Design the seat for an overhung pin. In a lifting robot, two guide links swing on four such pins, each fixed in a 10 mm steel plate.

The pin is 20 mm in diameter, pressed in from inboard, with a 26 mm head. Take the plate's outboard face as zero. The link's bush starts 0.3 mm outboard of it, so nothing may stand proud there, and the link's pull acts 8.5 mm outboard. That pull reaches 4.5 kN, square to the pin. Inboard, the seat may reach 30 mm from zero. The plate ends in a round eye of 23 mm radius about the pin's axis.

The pin must stay square to the plate, since the links run on dry bushes. 1,200 a year.

The pull acts outside the plate, so the seat must resist tilting more than plain load. In the bare 10 mm plate, 4.5 kN at 13.5 mm from the plate's middle would press the bore's edges with about 205 MPa. A seat 26 mm long brings that down to about 52 MPa.

So the boss is a plain S355 sleeve, 26 mm long and 32 mm outside. It sits flush with the plate's outboard face, clear of the link, and all its extra length stands inboard. The 6 mm wall gives the weld something to hold, and 7 mm of the plate's eye remains round it.

It is faced to length and welded in with its bore left at 19 mm, then bored square to the plate's outboard face and reamed to 20 mm. Boring after the weld removes its distortion and sets the pin square; a reamer alone would follow a leaning hole. A 0.5 mm chamfer at both ends of the bore leads the pin in, so the boss fits either way round. Both are turned to 21 mm across before welding, since a 0.5 mm chamfer on the 19 mm bore would be bored away.

The model, in OpenSCAD:

```openscad
// Pin boss.

$fn = 96;

LEAD_IN = 0.5;
LINK_BUSH = [20, 23, 16.5, 30];
PIN_BOSS = [32, 26];

module bored_tube(outside, length, bore) {
    rotate_extrude()
        polygon([
            [bore / 2 + LEAD_IN, 0],
            [outside / 2, 0],
            [outside / 2, length],
            [bore / 2 + LEAD_IN, length],
            [bore / 2, length - LEAD_IN],
            [bore / 2, LEAD_IN]
        ]);
}

bored_tube(PIN_BOSS[0], PIN_BOSS[1], LINK_BUSH[0]);
```
